The tail of a small screw spindle needs a bearing in the nylon floor of its gear case.

- Spindle tail: hard-anodised aluminium, 5.92 mm. It turns at 35 rpm and slides 1.5 mm.
- Floor: reamed hole of 9 mm, 5 mm deep, open to the gear side. A load cell lies against its far end and must not be touched.
- Spring washer: steel, 12 outside and 6.4 inside. It rests on this part with 30 to 37 N and turns with the spindle; it must not rub on the nylon floor.
- Side load: about 24 N from the gears in motion, and up to 37 N from the robot's weight at rest.
- Greased at assembly, then left alone; some fine dust.
- The robot has six such spindles, and two robots are built a year, so twelve are needed.

Two surfaces rub here, the tail in the bore and the washer on the end face. One flanged bush serves both. Acetal runs well on anodised aluminium and on steel, and is quickly turned from bar.

The seat is 9.1 mm for a 9 mm hole. Pressing it in closes the bore, so that is turned to 6.05 and ends near 6. The seat is 4 mm long in a floor of 5, which leaves 1 mm to the load cell.

The flange is 14 mm across and 1 mm thick, so the 12 mm washer lies wholly on acetal. The spring's 37 N spreads over about 78 mm², or 0.5 MPa. In the bore, 24 N on 6 × 5 mm is 0.8 MPa in motion, and 37 N is 1.2 MPa at rest. All are low for acetal at this speed. A chamfer leads the seat into its hole, and another eases the bore's edge, where the spindle enters.

The model, in FreeCAD:

```python
"""Rear bush. The spring's washer turns on its flange."""

import FreeCAD as App
import Part
from FreeCAD import Vector

LEAD_IN = 0.5
EDGE = 0.3
TAIL_D = 6
REAR_BUSH = (TAIL_D, 9, 14)
BUSH_L, BUSH_FLANGE_T, BUSH_PRESS = 4, 1, 0.1


def turned(points):
    """Half section of a round piece, from (diameter, z) corners."""
    corners = [Vector(d / 2, 0, z) for d, z in points]
    return Part.Face(Part.makePolygon(corners + corners[:1]))


def bush_bore(size):
    """As turned: it closes to size when pressed in."""
    return size[0] + BUSH_PRESS / 2


size = REAR_BUSH

bore, seat, flange = bush_bore(size), size[1] + BUSH_PRESS, size[2]
section = turned([(bore, -BUSH_L), (seat - 2 * LEAD_IN, -BUSH_L), (seat, LEAD_IN - BUSH_L), (seat, 0), (flange, 0),
                  (flange, BUSH_FLANGE_T), (bore + 2 * EDGE, BUSH_FLANGE_T), (bore, BUSH_FLANGE_T - EDGE)])
bush = section.revolve(Vector(0, 0, 0), Vector(0, 0, 1), 360)

result = bush
Part.show(result)
```
